- Connects one syringe to any of six lines through a turning PTFE plug. Heights are from its underside.
- Lines: six 1/4-28 flat-bottomed fittings, 60° apart, at one height.
- Syringe: enters from below on an M14 x 1 thread and seals on a flat face at 11 mm.
- Plug: stem about 7 mm, fitted to its bore; flat foot at 13 mm, 6 mm across, pressed down with 80 N; round the foot a gutter, which ends at 14.6 mm, where the stem's full width begins; outlet slot from 15.5 to 17 mm. Its 12 mm cap starts at 18.8 mm and sinks up to 0.5 mm with wear.
- Mount above, at 24 mm: register 15.95 x 1, M3 threads at radius 11.5, 150° and 330°, pin 2.5 mm at 270°.
- 7 bar; buffers, dilute acids, bleach, peroxide.
- Leakage past the plug must show outside and not enter another line.
- Low cost matters. 50 a year, plus spares.

PP bears these liquids, machines well and is cheap; a fluoropolymer would only pay with strong solvents. The body is turned from rod, 29 mm across and 24 high, with the plug's seat on the axis.

Ports sit at 16 mm, level with the plug's outlet, and are 7 mm deep. That leaves at least 2.8 mm between neighbours and a 0.5 mm channel only 4 mm long to the bore. The mounting screws pass between ports with 1 mm of wall.

For leaks there are two 1 mm drains at the back, one at the plug's foot and one above its seat. The seal towards them is 0.9 mm long, while the next port is 2.9 mm away, so liquid takes the way out.

A step at 18.3 mm stops the cap after 0.5 mm of wear. The bore and its floor are finished last, which removes the burrs that the channels leave.

The part in FreeCAD (millimetres):

```python
"""Valve body."""

import math
import FreeCAD as App
import Part
from FreeCAD import Vector

NZ = Vector(0, 0, -1)
HEAD_D = 14
HEAD_PITCH = 1
HEAD_L = 10.9
HEAD_NOSE_L = 2
SEAL_FLANGE_T = 0.8
GLAND_H = 0.7
HEAD_SEAT = HEAD_L - GLAND_H + SEAL_FLANGE_T
VALVE_D, VALVE_H = 29, 24
PORTS = 6
PORT_D = 6.35
PORT_CORE = 5.45
PORT_THREAD_L = 5.5
PORT_L = 7
PORT_Z = 16  # above the valve's underside
CHANNEL_D = 0.5
VALVE_BOLT_R = 11.5
VALVE_BOLT_AT = (150, 330)
VALVE_PIN_AT = 270
VALVE_PIN_D = 2.5
VALVE_PIN_PROUD = 1.5  # so far the mount's pin stands out
PLUG_D = 7
PLUG_Z = 13
PLUG_TRAVEL = 0.5  # so far the plug can follow its wear; then its cap lands in the body, and the drain shows that the valve is spent
MOUTH_W = 1
PLUG_LAND = 0.9  # the least seal above and below the plug's outlet slot; beyond lie the drains, and the next port is three times as far
LAND_HIGH = PORT_Z + PLUG_TRAVEL + MOUTH_W / 2 + PLUG_LAND
PLUG_LEAD_IN, PLUG_ROOM_D = 0.4, 12.6
PLUG_ROOM_Z = LAND_HIGH + PLUG_LEAD_IN
DRAIN_D, DRAIN_AT, DRAIN_Z = 1, 90, (PLUG_Z + 0.4, PLUG_ROOM_Z + 0.4)  # what passes the foot or a land runs out at the back
REGISTER_D = 16
REGISTER_DEEP = 1.2


def polar(r, degrees, z=0):
    return Vector(r * math.cos(math.radians(degrees)), r * math.sin(math.radians(degrees)), z)


def turn(profile):
    """Revolves an outline of (diameter, z) about the z axis."""
    points = [Vector(d / 2, 0, z) for d, z in profile]
    half = Part.Face(Part.makePolygon(points + points[:1]))
    return half.revolve(Vector(0, 0, 0), Vector(0, 0, 1), 360)


def bore(at, along, d, depth):
    """A flat-bottomed hole from a point along a direction."""
    return Part.makeCylinder(d / 2, depth, at, along)


def pin_hole(d, depth, lead):
    """The pin's hole in the top face, with a lead-in."""
    hole = turn([(0, VALVE_H), (d + 2 * lead, VALVE_H), (d, VALVE_H - lead), (d, VALVE_H - depth), (0, VALVE_H - depth)])
    return hole.translated(polar(VALVE_BOLT_R, VALVE_PIN_AT))


PORT_ANGLES = [360 * k / PORTS for k in range(PORTS)]
VALVE_BORES = [
    *[bore(polar(VALVE_BOLT_R, a, VALVE_H), NZ, 3.2, VALVE_H) for a in VALVE_BOLT_AT],
    pin_hole(VALVE_PIN_D + 0.05, VALVE_PIN_PROUD + 1, lead=0.2),
    *[bore(polar(VALVE_D / 2, DRAIN_AT, z), polar(-1, DRAIN_AT), DRAIN_D, (VALVE_D - d) / 2 + 0.3) for z, d in zip(DRAIN_Z, (PLUG_D, PLUG_ROOM_D))],
]
VALVE_CHANNELS = [bore(polar(VALVE_D / 2 - PORT_L, a, PORT_Z), polar(-1, a), CHANNEL_D, (VALVE_D - PLUG_D) / 2 - PORT_L + 0.5) for a in PORT_ANGLES]
HEAD_THREAD_L = HEAD_SEAT - HEAD_NOSE_L + 0.3
VALVE_OUTSIDE = [(VALVE_D - 0.8, 0), (VALVE_D, 0.4), (VALVE_D, VALVE_H)]
VALVE_SEAT = [(REGISTER_D + 0.6, VALVE_H), (REGISTER_D, VALVE_H - 0.3), (REGISTER_D, VALVE_H - REGISTER_DEEP), (PLUG_ROOM_D, VALVE_H - REGISTER_DEEP), (PLUG_ROOM_D, PLUG_ROOM_Z),
              (PLUG_D + PLUG_LEAD_IN, PLUG_ROOM_Z), (PLUG_D, LAND_HIGH), (PLUG_D, PLUG_Z)]
SYRINGE_CHANNEL = bore(Vector(0, 0, PLUG_Z), NZ, CHANNEL_D, PLUG_Z - HEAD_SEAT)

core, r = HEAD_D - HEAD_PITCH, VALVE_D / 2
valve = turn([(HEAD_D, 0), *VALVE_OUTSIDE, *VALVE_SEAT, (0, PLUG_Z), (0, HEAD_SEAT), (core, HEAD_SEAT), (core, HEAD_THREAD_L), (HEAD_D, HEAD_THREAD_L)])
for a in PORT_ANGLES:
    at, along = polar(r, a, PORT_Z), polar(-1, a)
    valve = valve.cut(bore(at, along, PORT_D, PORT_THREAD_L))
    valve = valve.cut(bore(at, along, PORT_CORE, PORT_L))
for hole in [SYRINGE_CHANNEL, *VALVE_CHANNELS, *VALVE_BORES]:
    valve = valve.cut(hole)

result = valve
Part.show(result)
```
